This axle takes torque from a spur gear and turns the driven wheel of a rubber track, at 233 rpm both ways.

All positions are from the wheel's middle plane, positive toward the gear:
- wheel hub, 12 mm bore with a 4 mm keyway, from -5.1 to 5.1; beyond that it opens to 16.5 mm or more
- rotary seal for a 15 mm shaft, 11.1 to 14.1, with its lips at 11.5 and 13
- 6801 bearing (12 mm bore), fixed in its plate, 14.3 to 19.3
- gear, 12 mm bore with a 4 mm keyway, 21 to 29
- second 6801, free to float, -22.8 to -17.8
- two loose spacers, 12.1 mm bore and 14.5 mm outside: hub to second bearing, -17.8 to -5.1, and fixed bearing to gear, 19.3 to 21

The gear's cover leaves room up to 31.6. At the other end a clamp may lie across the opening at -23.8, and the axle must not touch it.

A jammed track means 7.34 N m, with 520 N on the gear and 183 N from the track. Mud reaches everything outside the seal.

Mud and a rubbing seal lip call for a stainless steel that hardens. I use 420, turned, hardened to 50 HRC, and ground on the journals and under the seal.

Everything on the axle turns with it, so the seats are 12.01 mm and both bearings, hub and gear are pressed on. A 15 mm collar from 5.1 to 14.3 does three jobs: it stops the hub, it backs the fixed bearing, and the seal runs on it. A short cone at its end leads it into the lips.

Both keyseats are 2.5 mm deep and on the same side, so they are milled in one set-up. The 9.5 mm of section left beside them twists at 16 × 7,340 / (π × 9.5³) = 44 MPa in a jam. A circlip groove, 11.5 mm across, holds the gear, and the axle ends at 31.15. The other end stops at -23.5, 0.3 mm below the clamp.

The model, in build123d:

```python
"""Drive axle."""

from build123d import *

HUB_W = 21
FRAME_W = 47.6
PLATE_T = 9.5
OUTER_Y = FRAME_W / 2
INNER_Y = OUTER_Y - PLATE_T
LEAD_IN = 0.3
B6800 = (10, 19, 5, 12.9)
B6801 = (12, 21, 5, 14.9)
JOURNAL_FIT = 0.01  # ground over size where an inner ring, hub or gear is pressed on
SEAT_RELIEF = (2.5, 0.4)  # step at the bottom of a bearing seat in the hub: how much narrower than the seat, and depth
SHAFT_SEAL = (15, 21, 3)  # shaft, outside, width
HUB_SEAT = B6800[2]  # depth of the bearing seat at each end of the hub, which stays empty in this wheel
HUB_FLOOR_Y = HUB_W / 2 - HUB_SEAT - SEAT_RELIEF[1]
GEAR_POCKET_DEPTH = 3.3
GEAR_FACE = 8
GEAR_BORE = 12
GEAR_Y = GEAR_POCKET_DEPTH - OUTER_Y - 0.5
GEAR_PLAY = 0.15  # between a gear and its circlip
CLIP_Y = GEAR_Y - GEAR_FACE - GEAR_PLAY
SHAFT_END = 2  # from the circlip's inner face
CLIP_12 = (11.5, 1, 1.1, 3.3, 1.8)  # DIN 471: groove, thickness, groove width, lug, ring width
MOTOR_KEY = (3, 16, 1.8, 1.4)  # round-ended, and not on this axle; the others are square-ended and bear over their whole length
GEAR_KEY = (4, 8, 2.5, 1.8)
HUB_KEY = (4, 10, 2.5, 1.8)
KEYSEAT_R = 1.3  # a square-ended key's seat runs on past it by its corners
GEAR_KEY_Y = (GEAR_Y + CLIP_Y) / 2
JOURNAL_D = GEAR_BORE + JOURNAL_FIT
AXLE_SUNK = 0.3  # below the mounting face, so that a clamp's foot clears it
SEAL_NOSE = (14, 0.9)  # diameter and length of the cone that leads the axle's collar into the seal


def turned_section(steps):
    """Half section in the XZ plane, from (diameter, z) corners."""
    with BuildSketch(Plane.XZ) as section:
        Polygon(*[(d / 2, z) for d, z in steps], align=None)
    return section.sketch


def keyseat(key, shaft_d, z):
    width, length, depth, _ = key
    with BuildSketch(Plane.YZ.offset(shaft_d / 2 - depth)) as floor:
        with Locations((0, z)):
            if key == MOTOR_KEY:
                SlotOverall(length, width, rotation=90)
            else:
                RectangleRounded(width, length + 2 * KEYSEAT_R, KEYSEAT_R)
    return floor.sketch


def gear_end():
    """Corners of a shaft from the gear's seat outward: circlip groove and chamfered end."""
    groove_d, _, groove_w, _, _ = CLIP_12
    d, clip, end = JOURNAL_D, -CLIP_Y, -CLIP_Y + SHAFT_END
    return [(d, clip), (groove_d, clip), (groove_d, clip + groove_w), (d, clip + groove_w), (d, end - LEAD_IN), (d - 2 * LEAD_IN, end), (0, end)]


def drive_axle_steps():
    """The collar lies between the sprocket's hub and the side plate's bearing, and the seal runs on it."""
    d, back, collar_d = JOURNAL_D, AXLE_SUNK - OUTER_Y, SHAFT_SEAL[0]
    return [(0, back), (d - 2 * LEAD_IN, back), (d, back + LEAD_IN), (d, HUB_FLOOR_Y), (collar_d, HUB_FLOOR_Y),
            (collar_d, INNER_Y - SEAL_NOSE[1]), (SEAL_NOSE[0], INNER_Y), (d, INNER_Y), *gear_end()]


with BuildPart() as axle:
    revolve(turned_section(drive_axle_steps()), Axis.Z)
    extrude(keyseat(HUB_KEY, B6801[0], 0), B6801[0], mode=Mode.SUBTRACT)
    extrude(keyseat(GEAR_KEY, GEAR_BORE, -GEAR_KEY_Y), GEAR_BORE, mode=Mode.SUBTRACT)

result = axle.part
```
